One part a year forms the left side of a small belt conveyor on a robot's mast and holds the ends of both rollers. Taking the point midway between the roller axes as datum, with x to the rear: the drum's fixed shaft at x = 222 has an M6 thread in its end; the idler's 12 mm shaft at x = −222 must shift 6 mm each way and has an M4 cross thread for tensioning, at 200 N; the belt's faces lie 26 mm above and below the axes. A carrier plate outside brings M5 screws at x = ±55, heights 10 and −18; a sheet bed inside has M4 nuts at x = ±135, heights 13 and −7; a shelf must clear the belt by 4 mm, with M4 screws at x = −160 and 35, and guide rails hang below from M4 screws at x = ±150. Use is dry and indoors.

Everything meets this plate in its face or its edges, so I choose flat 8 mm aluminium: thick enough for M4 threads in the edge. It is laser-cut, drilled, tapped, chamfered and anodised.

The height is 60 mm, because the shelf must sit 30 mm above the axes to clear the belt by 4. Ends of 30 mm radius make it 504 mm long and cover the belt's turns while the idler is in mid-slot; fully out, the belt stands 2 mm proud.

The idler sits in a slot 12.3 mm high and 24.3 mm long, which gives the 6 mm each way. A 4.5 mm hole runs lengthwise through the nose, and a small notch gives the tension screw's head a flat seat. Nearly 14 mm of metal remains between seat and slot to take the 200 N.

The M5 holes are threaded, since those screws come from outside. The bed's holes are plain 4.5 mm, and the drum's 6.6 mm.

The model, in FreeCAD:

```python
"""Left belt side."""

import FreeCAD as App
import Part
from FreeCAD import Vector

UP = Vector(0, 0, 1)
LEFT = Vector(1, 0, 0)
REAR = Vector(0, 1, 0)
FRONT = Vector(0, -1, 0)


def both(x, y):
    return [(x, y), (-x, y)]


PITCH = {3: 0.5, 4: 0.7, 5: 0.8, 6: 1, 8: 1.25}
CLEAR = {3: 3.4, 4: 4.5, 5: 5.5, 6: 6.6, 8: 9}
ROLLER_Y = 222
SIDE_T, SIDE_H = 8, 60
SIDE_BOLTS, BED_BOLTS = both(55, 10) + both(55, -18), both(135, 13) + both(135, -7)
TAKE_UP, TAKE_UP_PLAY, TAKE_UP_NOTCH = 6, 0.3, 4  # each way; the belt's length may stray by 0.5%, which is 2.6 here
TAKE_UP_Y = TAKE_UP_NOTCH - ROLLER_Y - SIDE_H / 2
IDLER_ID = 12
RETURN_BOLT_Y = 150
EDGE_TAP = 10
SHELF_BOLT_YS = (-160, 35)


def at_z(points, z):
    return [Vector(x, y, z) for x, y in points]


def holes(d, depth, points, way=UP):
    return [Part.makeCylinder(d / 2, depth, p, way) for p in points]


def drill_depth(m, depth):
    return depth + 2 * PITCH[m]


def tapped_blind(m, depth, points, way):
    core = m - PITCH[m]
    drill = drill_depth(m, depth)
    tips = [Part.makeCone(core / 2, 0, 0.3 * core, p + way * drill, way) for p in points]
    return holes(m, depth, points, way) + holes(core, drill, points, way) + tips


def oval(length, width, t, x=0):
    r = width / 2
    s = (length - width) / 2
    outline = Part.Wire([
        Part.LineSegment(Vector(x - s, -r, 0), Vector(x + s, -r, 0)).toShape(),
        Part.Arc(Vector(x + s, -r, 0), Vector(x + s + r, 0, 0), Vector(x + s, r, 0)).toShape(),
        Part.LineSegment(Vector(x + s, r, 0), Vector(x - s, r, 0)).toShape(),
        Part.Arc(Vector(x - s, r, 0), Vector(x - s - r, 0, 0), Vector(x - s, -r, 0)).toShape(),
    ])
    return Part.Face(outline).extrude(Vector(0, 0, t))


def belt_side():
    """Flat, with x along the robot and y up from the rollers' axes."""
    plate = oval(2 * ROLLER_Y + SIDE_H, SIDE_H, SIDE_T)
    cuts = [
        oval(IDLER_ID + TAKE_UP_PLAY + 2 * TAKE_UP, IDLER_ID + TAKE_UP_PLAY, SIDE_T, -ROLLER_Y),
        Part.makeBox(2 * TAKE_UP_NOTCH, SIDE_T, SIDE_T, Vector(TAKE_UP_Y - 2 * TAKE_UP_NOTCH, -SIDE_T / 2, 0)),
    ]
    cuts += holes(CLEAR[4], -ROLLER_Y - TAKE_UP_Y, [Vector(TAKE_UP_Y, 0, SIDE_T / 2)], LEFT)
    cuts += holes(5, SIDE_T, at_z(SIDE_BOLTS, 0))
    cuts += holes(CLEAR[4], SIDE_T, at_z(BED_BOLTS, 0))
    cuts += tapped_blind(4, EDGE_TAP, [Vector(y, SIDE_H / 2, SIDE_T / 2) for y in SHELF_BOLT_YS], FRONT)
    cuts += tapped_blind(4, EDGE_TAP, at_z(both(RETURN_BOLT_Y, -SIDE_H / 2), SIDE_T / 2), REAR)
    return plate.cut(cuts)


side = belt_side()
side = side.cut(holes(CLEAR[6], SIDE_T, [Vector(ROLLER_Y, 0, 0)]))

result = side.removeSplitter()
Part.show(result)
```
